A hub turns on two large ball bearings round a sleeve, and the sleeve slides on a fixed column of 209.9 mm. We need 60 a year of the part that keeps the upper bearing on the sleeve.

Take the sleeve's axis and its top face as datum. The sleeve is 240 mm outside there, with a bush of 210 mm bore, and has six M6 threads on a 228 mm circle. The bearing's inner ring ends flush with the sleeve's top and reaches 259 mm across; beyond that the outer ring turns. The hub around it is bored to 302 mm, and the next part above is 33 mm up.

In service the hub's weight rests on the lower bearing. When the unit is lifted by its hub, though, the sleeve hangs from this part. Allow 1,300 N, the weight of the whole ring and its lift. Greased, shielded from slurry.

The inner ring is flush with the sleeve's end, so one flat ring can be screwed to the sleeve and overlap the bearing. It is laser-cut from 6 mm S235 and blackened.

The outside of 256 mm covers 8 mm of the inner ring all round, yet ends 1.5 mm short of the turning outer ring. The 212 mm bore passes the column with 1 mm to spare, so only the bushes guide the sleeve.

Six 6.6 mm holes on the 228 mm circle take the M6 screws, each with 217 N of the 1,300 N. The load acts about 10 mm outside the screws. Over the 677 mm of steel left between the holes, that bends the ring with only 3 MPa, so it stays flat on the bearing.

CAD program (CadQuery, mm):

```python
"""Sleeve ring."""

import cadquery as cq

CLEAR = {3: 3.4, 4: 4.5, 5: 5.5, 6: 6.6, 8: 9, 10: 11, 12: 13.5, 16: 17.5}

HOUSING_D = 210
SLEEVE_FLANGE = 256
SLEEVE_RING_T = 6
SLEEVE_SCREWS = (114, 0, 360, 6)  # radius, start angle, total angle, count

result = (
    cq.Workplane("XY")
    .circle(SLEEVE_FLANGE / 2)
    .circle((HOUSING_D + 2) / 2)
    .extrude(SLEEVE_RING_T)
    .faces(">Z")
    .workplane(origin=(0, 0, SLEEVE_RING_T))
    .polarArray(*SLEEVE_SCREWS)
    .hole(CLEAR[6])
)
```
